For a cabinet door we need the top and bottom members of the frame on the outer face of its 5 mm clear pane, which makes four a year. The two uprights are 20 mm square, with their outer faces 507 mm apart, and the corners should be closed and flush. The hinge upright has four 9 mm holes for the hinges' rivet nuts. The pane is bonded to the frame's flat face with 19 mm wide foam tape. A magnetic catch at the free edge lets go at 60 N, so somebody who pulls at a corner bends the frame by that much first. The door is opened by hand, outdoors, and should stay light.

Tape 19 mm wide asks for a flat face of 20 mm, and so do the uprights: square tube of 20 × 20 × 1.5 mm. Cut at 45° at both ends, 507 mm over the long side and 467 mm over the short one, it closes the corners without caps, and the mitres are welded.

Suppose one member alone took the whole pull: 60 N × 0.507 m = 30 N·m. The tube has 637 mm³, so 48 MPa. That stays under the 65 MPa or so that 6063-T6 keeps beside a weld, and the second member and the uprights share the load in fact.

The piece weighs only about 0.15 kg. It has no holes, so top and bottom are the same part. It is anodised together with the welded frame, before the rivet nuts go in: the four open holes in the hinge upright vent the tubes during welding and drain them after the bath.

The part in build123d (millimetres):

```python
"""Left door rail."""

from build123d import *

CUT = Mode.SUBTRACT
STILE = 20
STILE_WALL = 1.5
STILE_IN = 4
FRONT_DOOR = dict(width=533, z=(540, 1303), hinges=(670, 1200))
LEFT_DOOR = FRONT_DOOR | dict(width=515)


def frame_size(size):
    """Width and height of a door's frame, over its mitres."""
    return size["width"] - 2 * STILE_IN, size["z"][1] - size["z"][0] - 2 * STILE_IN


length = frame_size(LEFT_DOOR)[0]

half = length / 2
with BuildPart() as tube:
    with BuildSketch():
        Polygon((-half, -STILE / 2), (half, -STILE / 2), (half - STILE, STILE / 2), (STILE - half, STILE / 2), align=None)
    extrude(amount=STILE / 2, both=True)
    Box(length, STILE - 2 * STILE_WALL, STILE - 2 * STILE_WALL, mode=CUT)

result = tube.part
```
